When the user turns the brake lever of an indexing head, a collar on the lever's shaft must push on a brake shoe deep inside the body. We need the piece between them.

Positions are along the shaft from one datum:
- the shoe's outer end is at 50 mm, the collar's face at 95 mm;
- the body's bore is 28 mm in diameter and ends at 94 mm, without a chamfer; its axis lies 4 mm to one side of the shaft's;
- the shaft is 12 mm in diameter, with an O-ring of 1.5 mm cord in a groove 9.7 mm in diameter, at 74 to 76.1 mm;
- the collar is 18 mm across with 0.8 mm chamfers, and turns 40 degrees under load.

The push is 4.5 kN. Coolant must not enter along the shaft or the bore. The piece must slide freely and not turn with the shaft. Volume: 600 a year.

The piece fills the space from shoe to collar: 45 mm long and 27.96 mm in diameter. It stands 1 mm out of the body. The collar reaches 9 mm from the shaft's axis and the bore's wall is at least 10 mm away, so the collar always presses on the piece and never on the casting, even when the shoe has worn by more than that 1 mm.

I bore it 4 mm off centre, in line with the shaft. That alone keeps it from turning. The bore is 12.1 mm, which squeezes the shaft's O-ring and still lets the shaft turn.

A second O-ring, of 2 mm cord, seals the body's bore. Its groove is 24.7 mm in diameter, for a squeeze of about 0.35 mm. On the thin side 2.3 mm of wall remains under it. Before fitting, the ring stands about 0.3 mm proud of the bore all round, and the bore's sharp mouth can cut it. I therefore ask the body's designer for a lead-in there, opened to 29 mm at 15 degrees a side, which makes it 1.9 mm deep. It ends at about 92 mm, and the ring's groove lies deeper, at 84 to 86.8 mm, so the ring still seals on the plain bore.

The mouth is countersunk to 14 mm to lead the shaft's O-ring in. The collar then bears on a ring from 14 to 16.4 mm, about 57 mm², so 4.5 kN gives 79 MPa under a sliding face. I therefore turn it from 16MnCr5, case harden and grind it.

The model, in OpenSCAD:

```openscad
// Brake bushing.

$fn = 96;
eps = 0.01;

PLAY = 0.04;
EDGE = 0.5;

SHOE_D = 28;
SHOE_Z = [30, 50];
BUSH_END = 95;
SHOE_AT = [0, 4];  // x, y of the body's bore from the shaft's axis: off centre, so that the bushing can't turn
BUSH_D = SHOE_D - PLAY;
BUSH_BORE = 12.1;
BUSH_GROOVE = [24.7, 84, 86.8];  // d, from z, to z
BUSH_MOUTH = 14;

// A shaft from z0 to z1, edges broken.
module shaft(d, z0, z1, edge = EDGE) {
    r = d / 2;
    rotate_extrude()
        polygon([
            [0, z0], [r - edge, z0], [r, z0 + edge],
            [r, z1 - edge], [r - edge, z1], [0, z1]
        ]);
}

module groove(d, z0, z1) {
    rotate_extrude()
        translate([d / 2, z0])
            square([d / 2, z1 - z0]);
}

module countersunk_bore() {
    translate([0, 0, SHOE_Z[1] - eps])
        cylinder(d = BUSH_BORE, h = BUSH_END - SHOE_Z[1] + 2 * eps);
    // leads the O-ring in and clears the collar's corner
    translate([0, 0, BUSH_END - BUSH_MOUTH / 2])
        cylinder(r1 = 0, r2 = BUSH_MOUTH / 2 + eps, h = BUSH_MOUTH / 2 + eps);
}

difference() {
    translate(SHOE_AT)
        difference() {
            shaft(BUSH_D, SHOE_Z[1], BUSH_END);
            groove(BUSH_GROOVE[0], BUSH_GROOVE[1], BUSH_GROOVE[2]);
        }
    countersunk_bore();
}
```
